Top shell of an egg-shaped toy that a child may press with 100 N. Datum: body axis, table at z = 0, front toward −y. Keep it below z 145.

- Ring below: bore 105.6 mm at its top, z 77; deck at z 69.5. Body screws, 2.2 mm, come up at (±35.2, −24.7) and (±20.2, 38).
- Black front panel, about 83 × 45 mm, from z 83 to 128, 1.75 mm thick, nearly flush. Its 2 mm studs point down at (±14, −22) and (±26.5, −21.5); two hooks catch below at x ±14.
- Camera bracket: top at z 112, screws (±11, −13).
- Button board: top at z 118, screws (±15, ±6.5). Buttons: 20.4 mm on the axis, 8.5 mm at x ±21.5.
- Speaker, 28 mm, at the back: face centre (0, 44, 94), top leaning 15.5° forward, with a 2 mm foam ring on its face.

50,000 a year, with a gloss outside.

The outside must be glossy and most neighbours hang inside, so this is one ABS moulding from a polished cavity, with a 2.4 mm wall and every post pointing down along the draw.

It is 105 mm across at z 77 and its crown lies at z 130.5, with a skirt that enters the ring down to 73.5. Four posts stand on the deck and take the body screws. The front pair stands 25 mm ahead of the axis and the rear pair 38 mm behind it, so the front posts carry 30 N each of the child's push on 12 mm², or 2.5 MPa.

Thick posts would leave sink marks in the gloss. Run up to the 2.4 mm skin, the rear pair would meet it as solid rods 5.3 mm thick, for so thin a screw hole can't be cored 37 mm deep. So the rear posts end at z 90, and two webs carry each from the wall, 1 mm thick at their foot and 1.4 mm at their top. Each rear post bears 20 N of the push. That puts 10 N, 8 mm from the wall, on each web, which is 16.5 mm high and 1.2 mm thick on average: 1.5 MPa. The room above these posts is an undercut, so the mould needs two lifters that move 9 mm inward. (The front pair runs up to the skin, but ends behind the panel.)

With screw holes 9 mm deep, the camera posts would meet the skin as rods 5 mm thick. Theirs go 14 mm deep on straight pins, and the posts are 4.4 mm across at the tip, so that only a tube with a 1.4 mm wall meets the skin.

The panel's seat lies on a cone that opens upward, so it leaves the mould without a slide. A 1.6 mm ledge behind it holds the panel's edge and hooks, and stud holes of 2.15 mm allow heat-staking.

The button holes leave 0.35 mm all round. At the back, 37 holes of 2.1 mm let the sound out, and one slide makes them. A flat inside, 1.45 mm from the speaker, squeezes its 2 mm foam ring.

The part in build123d (millimetres):

```python
"""Dome."""

import functools
import math
from build123d import *

WALL = 2.4  # shells
PLATE = 2  # the deck's thickness
RIB = 1.4
DRAFT = 0.7
SMALL = dict(d=2.2, head=4.2, high=1.8, pilot=1.75, clear=2.5, boss=4.6)
BAND_TOP = 77
DOME_R = 52.5
CROWN_Z = 130.5
DOME_PROFILE = ((DOME_R, BAND_TOP), (50.5, 112), (35, CROWN_Z), (0, CROWN_Z))
DECK_Z = 67.5  # the deck's underside
DECK_TOP = DECK_Z + PLATE
WELL_R, WELL_FRONT = 43, -35  # radius and bearing of the front body screws
WELL_REAR = 62
REAR_POST_TOP = 90  # the rear posts end well below the skin
SKIRT_Z = 73.5  # the dome's lower edge
VISOR_RIM = ((0, -19.6, 128), (15.5, -19.2, 126.3), (26.5, -18.6, 122.3), (34.3, -18.4, 116.6), (39.8, -19.8, 108.8),
             (41.4, -24.5, 101), (38.6, -32.3, 93.1), (30.2, -41.6, 87.2), (16, -49.3, 83.9), (0, -52, 83.1))
VISOR_APEX = (0, -23, 81)
VISOR_BORDER = 1
VISOR_SEAT, LEDGE_BACK, LEDGE_W = 2.2, 3.8, 5  # depths under the dome's skin, and the ledge's width
STUDS = ((14, -22, 120), (26.5, -21.5, 113))  # stake studs: x, y and the height of their seat
STUD_D = 2
LENS_Z = 116.3
CAMERA_W = 8.5
CAMERA_POSTS = ((-11, -13), (11, -13))
CAMERA_SEAT_Z = LENS_Z - CAMERA_W / 2
MAIN_BUTTON_D = 20.4
SIDE_BUTTON_D = 8.5
SIDE_BUTTON_X = 21.5
BUTTON_GAP = 0.35
SPEAKER_Y, SPEAKER_Z, SPEAKER_TILT = 44, 94, 15.5  # it leans as the dome's wall does
SEAL_GAP = 1.45
GRILLE_Z, GRILLE_HOLE, GRILLE_PITCH, GRILLE_RINGS = 95, 2.1, 3.4, 3
BOARD_T = 1.6
KEYS_Z = 116.4
KEYS_SCREWS = ((-15, -6.5), (15, -6.5), (-15, 6.5), (15, 6.5))
SWITCHES = ((-SIDE_BUTTON_X, 0), (0, 0), (SIDE_BUTTON_X, 0))
SWITCH_RIM = 4.3
SPEAKER_D = 28
CUT = Mode.SUBTRACT
BACK = (0, 1, 0)


def polar(radius, angle, about=(0, 0)):
    return about[0] + radius * math.cos(math.radians(angle)), about[1] + radius * math.sin(math.radians(angle))


def both_sides(places):
    return [(side * x, *rest) for x, *rest in places for side in (-1, 1)]


def lean(height, angle=DRAFT):
    return abs(height) * math.tan(math.radians(angle))


WELLS = both_sides([polar(WELL_R, WELL_FRONT), polar(WELL_R, WELL_REAR)])
GRILLE = [(0, 0), *[polar(GRILLE_PITCH * ring, 60 * k / ring) for ring in range(1, GRILLE_RINGS + 1) for k in range(6 * ring)]]
SWITCH_Z = KEYS_Z + BOARD_T
BUTTON_Z = SWITCH_Z + SWITCH_RIM + 0.1
SPEAKER_FACE = Plane((0, SPEAKER_Y, SPEAKER_Z), x_dir=(-1, 0, 0), z_dir=(0, *polar(1, SPEAKER_TILT)))


def posts(places, root, tip, d, mode=Mode.ADD, draft=DRAFT):
    """Round posts or cored holes from height root to height tip, d across at the tip."""
    radii = (d / 2 + lean(tip - root, draft), d / 2)
    with Locations(*[(x, y, (root + tip) / 2) for x, y in places]):
        Cone(*(radii if tip > root else radii[::-1]), abs(tip - root), mode=mode)


def holes(places, start, end, d):
    """Holes on straight core pins."""
    with Locations(*[(x, y, (start + end) / 2) for x, y in places]):
        Cylinder(d / 2, abs(end - start), mode=CUT)


def pilots(places, mouth, floor, screw):
    """Drafted pilot holes for thread-forming screws, with a lead-in."""
    posts(places, mouth, floor, screw["pilot"] - 2 * lean(abs(floor - mouth) - screw["d"]), CUT)
    posts(places, mouth, mouth + math.copysign(0.4, floor - mouth), screw["pilot"], CUT, draft=40)


def rib(at, root, tip, length, thick=RIB, angle=0, mode=Mode.ADD):
    """A drafted rib from height root to height tip; length and thick hold at the tip."""
    spread = 2 * lean(tip - root)
    with BuildSketch(Plane((*at, root), x_dir=(*polar(1, angle), 0), z_dir=(0, 0, tip - root))) as foot:
        Rectangle(length + spread, thick + spread)
    extrude(foot.sketch, amount=abs(tip - root), taper=DRAFT, mode=mode)


def contour(profile, inset, steps=20):
    """Points of a profile, moved inset toward the inside."""
    curve = Edge.make_bezier(*profile)
    spots = [(curve @ (k / steps), curve % (k / steps)) for k in range(steps + 1)]
    return [(p.X - inset * t.Y, p.Y + inset * t.X) for p, t in spots]


@functools.cache
def dome_body(inset=0):
    """The solid dome, less a skin of thickness inset; it runs on below its foot."""
    points = contour(DOME_PROFILE, inset)
    (foot_r, foot_z), top = points[0], (0, CROWN_Z - inset)
    low = (foot_r + 0.3, DECK_TOP) if inset else (foot_r - 0.1, SKIRT_Z)
    with BuildPart() as body:
        with BuildSketch(Plane.XZ):
            with BuildLine():
                Spline(*points[:-1], top, tangents=[Vector(DOME_PROFILE[1]) - Vector(DOME_PROFILE[0]), (-1, 0)])
                Polyline(top, (0, low[1]), low, (foot_r, foot_z))
            make_face()
        revolve(axis=Axis.Z)
    return body.part.rotate(Axis.Z, 135)


@functools.cache
def visor_cone(forward=0, up=0):
    """The cone in which the visor's edge lies, moved forward and up; it opens upward, so that the dome draws."""
    apex, axis = Vector(VISOR_APEX), Vector(0, -1, 1).normalized()
    rim = [*VISOR_RIM, *[(-x, y, z) for x, y, z in VISOR_RIM[-2:0:-1]]]
    rays = [(Vector(p) - apex) / (Vector(p) - apex).dot(axis) for p in rim]
    ends = [Wire([Edge.make_spline([apex + Vector(0, -forward, up) + ray * depth for ray in rays], periodic=True)]) for depth in (5, 48)]
    return Solid.make_loft(ends, ruled=True)


def grille_pins():
    """The speaker holes, from just inside the dome's wall outward."""
    return [Solid.make_cylinder(GRILLE_HOLE / 2, 14, Plane((x, SPEAKER_Y - lean(1, SPEAKER_TILT) * (GRILLE_Z + rise - SPEAKER_Z), GRILLE_Z + rise), z_dir=BACK))
            for x, rise in GRILLE]


def dome_post(at, inset):
    """A post for a body screw, from the deck up to inset under the dome's skin.."""
    (r0, z0), (r1, z1) = sorted(sorted(contour(DOME_PROFILE, inset), key=lambda p: abs(p[0] - WELL_R))[:2])
    with BuildPart() as post:
        posts([(WELL_R, 0)], CROWN_Z, DECK_TOP, SMALL["boss"], draft=0.55)
        split(bisect_by=Plane((r0, 0, z0), z_dir=(z0 - z1, 0, r1 - r0)), keep=Keep.BOTTOM)
    return post.part.rotate(Axis.Z, math.degrees(math.atan2(at[1], at[0])))


def webbed_post(at):
    """A short post for a body screw; two thin webs carry it from the wall, so that no rod meets the gloss. A lifter shapes the room above it."""
    bearing = math.degrees(math.atan2(at[1], at[0]))
    with BuildPart() as post:
        posts([at], REAR_POST_TOP, DECK_TOP, SMALL["boss"])
        for angle in (bearing - 35, bearing + 35):
            rib(polar(5.5, angle, at), REAR_POST_TOP, SKIRT_Z, 11, 1, angle)
        add(dome_body(WALL / 2), mode=Mode.INTERSECT)
    return post.part


studs = both_sides(STUDS)
speaker_top = SPEAKER_FACE.from_local_coords((0, SPEAKER_D / 2, 0))
with BuildPart() as room:
    add(dome_body(WALL))
    split(bisect_by=SPEAKER_FACE.offset(SEAL_GAP), keep=Keep.BOTTOM)  # the flat for the speaker's seal
    posts([(0, 0)], SKIRT_Z - 1, SKIRT_Z + 2.5, 2 * (DOME_R - WALL), draft=22)  # a lead-in over the seal
    add(visor_cone(-2, -2).cut(dome_body(LEDGE_BACK)), mode=CUT)  # the visor's ledge
    for x, y, seat in studs:
        posts([(x, y)], CROWN_Z, seat, STUD_D + 2.6, CUT)
    posts(KEYS_SCREWS, CROWN_Z, SWITCH_Z, SMALL["boss"], CUT)
    posts(CAMERA_POSTS, CROWN_Z, CAMERA_SEAT_Z, 2 * SMALL["d"], CUT, draft=0.35)  # slim, against sink marks
    rib((0, speaker_top.Y - 1), CROWN_Z, speaker_top.Z + 0.3, 6, 1, 90, CUT)  # keeps the speaker down
with BuildPart() as dome:
    add(dome_body())
    add(visor_cone().cut(dome_body(VISOR_SEAT)), mode=CUT)
    fillet(dome.edges().filter_by(GeomType.BSPLINE).sort_by(SortBy.LENGTH)[-1], VISOR_BORDER)
    add(room.part, mode=CUT)
    add(visor_cone(LEDGE_W, 0.6 * LEDGE_W), mode=CUT)
    add([dome_post(at, (VISOR_SEAT + LEDGE_BACK) / 2) if at[1] < 0 else webbed_post(at) for at in WELLS])
    for x, y, seat in studs:
        posts([(x, y)], CROWN_Z, seat, STUD_D + 0.15, CUT, draft=0.55)
    holes([SWITCHES[1]], BUTTON_Z, CROWN_Z + 1, MAIN_BUTTON_D + 2 * BUTTON_GAP)
    holes(SWITCHES[::2], SWITCH_Z, CROWN_Z, SIDE_BUTTON_D + 2 * BUTTON_GAP)
    pilots(WELLS, DECK_TOP, DECK_TOP + 9.5, SMALL)
    pilots(KEYS_SCREWS, SWITCH_Z, SWITCH_Z + 8.8, SMALL)
    pilots(CAMERA_POSTS, CAMERA_SEAT_Z, CAMERA_SEAT_Z + 9, SMALL)
    holes(CAMERA_POSTS, CAMERA_SEAT_Z, CAMERA_SEAT_Z + 14, SMALL["pilot"])  # on up to the skin, so that only a tube meets it
    add(grille_pins(), mode=CUT)

result = dome.part
```
